A stainless dust strip, 30 mm wide and 0.1 mm thick, stands still while a slider runs beneath it at up to 500 mm/s. The strip has to be lifted over the slider's bridge, and this part is what it rubs on.

Take the centre of the bridge's flat top as datum. The bridge is 21 mm long in the direction of travel, and tool pads stand 17 mm either side of centre. Two holes, 3 mm in diameter and 4 mm deep, lie 6 mm either side of centre across the travel. The strip's underside should crest 2.2 mm above the bridge, and the strip must not be bent tighter than 52 mm radius. It presses down with a few newtons at all times. Dry and dusty, no oil on the strip. 1,500 a year.

Dry rubbing on thin steel at 500 mm/s points to acetal, which slides without grease and does not score the strip. It is injection moulded.

The top is a cylinder of 52 mm radius across the travel, the tightest bend allowed, so the strip lies on the whole surface and not on an edge. At that radius the strip sees about 190,000 x 0.05 / 52 = 183 MPa. The shoe is as long as the bridge, 21 mm, which makes it 2.2 mm high in the middle and 1.1 mm at the ends.

It is 29 mm wide, just inside the strip's edges and 2.5 mm clear of each pad.

The strip always presses it down, so it needs no screws or glue. Two pegs, 2.8 mm in diameter and 3 mm long, drop into the bridge's holes and stop it from sliding. Their ends are chamfered, and a worn shoe lifts out by hand.

The model, in FreeCAD:

```python
"""Strip shoe."""

from math import cos, radians, sqrt

import FreeCAD as App
import Part
from FreeCAD import Vector

TOP = 42.2
BRIDGE_Z = 47.6
BRIDGE_L = 21
PEG_D = 3
PEG_L = 3
PEG_X = 6
STRIP_W = 30
STRIP_T = 0.1
WAVE_R, WAVE_ANGLE = 52, 22
WAVE_H = (2 * WAVE_R + STRIP_T) * (1 - cos(radians(WAVE_ANGLE)))

# Profile along the strip, extruded across it: flat below, the wave's arc on top
x = STRIP_W / 2 - 0.5
y = BRIDGE_L / 2
crest = TOP + WAVE_H - BRIDGE_Z
side = crest - WAVE_R + sqrt(WAVE_R**2 - y**2)

sides = Part.makePolygon([
    Vector(-x, -y, side),
    Vector(-x, -y, 0),
    Vector(-x, y, 0),
    Vector(-x, y, side),
])
arc = Part.Arc(Vector(-x, y, side), Vector(-x, 0, crest), Vector(-x, -y, side))
profile = Part.Wire(sides.Edges + [arc.toShape()])
shoe = Part.Face(profile).extrude(Vector(2 * x, 0, 0))

pegs = [
    Part.makeCylinder(PEG_D / 2 - 0.1, PEG_L, Vector(px, 0, -PEG_L))
    for px in (PEG_X, -PEG_X)
]
shoe = shoe.multiFuse(pegs).removeSplitter()

# Chamfer the tips of the pegs
tips = [e for e in shoe.Edges if abs(e.CenterOfMass.z + PEG_L) < 0.01]
result = shoe.makeChamfer(0.3, tips)
Part.show(result)
```
